- Floor of a hotel delivery robot, 58.5 kg loaded; 3,000 a year.
- Datum: robot centre, x right, y forward, mm. A skirt leaves radius 226.
- Screwed on: six pillars, M6 from below, (±182, ±98), (±108, −164); wheel bridges, M6, (±90, −145 and −171), (±148, 114 and 140); rubber stops, M6, (±148, 64); skirt, M4, radius 212 at 22, 54, 139, 221, 306, 338° from −y towards +x; battery hood, M4, (±90, ±45); hatch, M4, (±79, ±66); floor sensor, M3, (±18, 213), with a 14 mm view between.
- Passing through: battery 140 square, its 16 mm plug at x −56, with room 30 wide out to y −100; tyres 45 wide, 159 long at this level, at x ±190; suspension arms 30 wide at x ±148, whose tails at y −24 dip level with the top face; a caster sweeping radius 61 about (0, −158); 75 mm wheels in 44 mm forks at (±48, 178).

The brief asks for one flat part that joins everything low down round large openings. I cut it by laser from 6 mm S235, tap it and powder coat it with the threads plugged. Laser cutting gives all the openings in one set-up without a tool.

The thickness comes from the threads: 6 mm gives an M6 thread one diameter of length, so the bridges need no nuts underneath.

The disc has a radius of 220 mm. Its wheel notches start at x = 162, 5.5 mm from the tyres. Smaller notches from y = −28 to 16 let the arms' tails droop. The caster's bay is 126 mm wide and leaves 2 mm round the sweep. The battery opening is 141 mm square, with a bay for the plug. Between that bay and the caster's, a web of just under 10 mm remains.

The pillar holes are 6.6 mm clearance holes, because the pillars themselves are threaded.

CAD program (CadQuery, mm):

```python
"""Bottom plate. In the names, front means -y and rear +y, though the robot drives toward +y."""

import math
import cadquery as cq

FLOOR_T = 6
FLOOR_R = 220
SPACERS = [(182, -98), (182, 98), (108, -164)]
SKIRT_SCREW_R, SKIRT_SCREWS = 212, (22, 54, 139, 221, 306, 338)
WHEEL_D = 165
TRACK = 380
CARRIER_X = 148
CARRIER_W = 30
CARRIER_Y0 = -24
DROOP_STOP_Y = 64
TAIL_ROOM = 44  # the bottom plate is notched where the carrier's tail droops
CASTER_AT, OMNI_AT = (0, -158), (48, 178)
FORK_ROOM = 48
CASTER_D = 75
CASTER_SWEEP = 63
BRIDGE_SCREW = 27
BRIDGE_PITCH = 26
REAR_BRIDGE_Y = 127
BATTERY = (140, 140, 150)
BATTERY_PLAY = 1
SOCKET_X = -56
PLUG_ROOM = 30
HATCH_HOLES = (158, 132)
HOOD_HOLES = (180, 90)
CLIFF_HOLES = (36, 0)
CLIFF_EYE = 14
CLIFF_AT = (0, 213)  # looks straight down, 35 before the leading wheels' axles
CLEAR = {3: 3.4, 4: 4.5, 5: 5.5, 6: 6.6}  # ISO 273 medium


def polar(r, bearing):
    """x, y at a radius and a bearing, counted from -y toward +x."""
    return r * math.sin(math.radians(bearing)), -r * math.cos(math.radians(bearing))


def both(points):
    """The points and their mirror images across the middle plane."""
    return [(side * x, y) for x, y in points for side in (1, -1)]


def grid(at, dx, dy):
    """The corners of a rectangle; two points where a side is 0."""
    return sorted({(at[0] + i * dx / 2, at[1] + j * dy / 2) for i in (-1, 1) for j in (-1, 1)})


SKIRT_POINTS = [polar(SKIRT_SCREW_R, a) for a in SKIRT_SCREWS]
DROOP_POINTS = both([(CARRIER_X, DROOP_STOP_Y)])
OMNI_POINTS = both([OMNI_AT])
FRONT_SPAN = 2 * CASTER_SWEEP
BRIDGE_POINTS = grid(CASTER_AT, FRONT_SPAN + 2 * BRIDGE_SCREW, BRIDGE_PITCH) + grid((0, REAR_BRIDGE_Y), 2 * CARRIER_X, BRIDGE_PITCH)
FLOOR_POINTS = SKIRT_POINTS + grid((0, 0), *HOOD_HOLES) + grid((0, 0), *HATCH_HOLES)


def openings(points, width, length, r):
    """Blocks with rounded corners, as thick as the plate, centred on the points."""
    return cq.Workplane("XY").pushPoints(points).rect(width, length).extrude(FLOOR_T).edges("|Z").fillet(r)


plate = (
    cq.Workplane("XY")
    .circle(FLOOR_R)
    .extrude(FLOOR_T)
    .cut(openings(both([((TRACK + 24) / 2, 0)]), 80, WHEEL_D + 5, 8))
    # the battery's outline with a bay for its plug
    .cut(openings([(0, 0)], BATTERY[0] + BATTERY_PLAY, BATTERY[1] + BATTERY_PLAY, 6))
    .cut(openings([(SOCKET_X, -BATTERY[1] / 2)], PLUG_ROOM, 2 * PLUG_ROOM, 6))
    .cut(openings(both([(CARRIER_X + CARRIER_W / 2, CARRIER_Y0 - 4 + TAIL_ROOM / 2)]), 2 * CARRIER_W + 4, TAIL_ROOM, 4))
    # the bay in which the caster swings
    .cut(openings([(0, CASTER_AT[1] - CASTER_SWEEP)], FRONT_SPAN, 4 * CASTER_SWEEP, CASTER_SWEEP - 2))
    .cut(openings([(x, y + CASTER_D / 2) for x, y in OMNI_POINTS], FORK_ROOM, 2 * CASTER_D + 10, 6))
    .cut(
        cq.Workplane("XY")
        .pushPoints([(0, CLIFF_AT[1] + CLIFF_EYE / 2)])
        .slot2D(2 * CLIFF_EYE, CLIFF_EYE, 90)
        .extrude(FLOOR_T)
    )
)

for points, d in ((both(SPACERS), CLEAR[6]), (BRIDGE_POINTS + DROOP_POINTS, 6), (FLOOR_POINTS, 4), (grid(CLIFF_AT, *CLIFF_HOLES), 3)):
    plate = plate.cut(cq.Workplane("XY").pushPoints(points).circle(d / 2).extrude(FLOOR_T))

result = plate
```
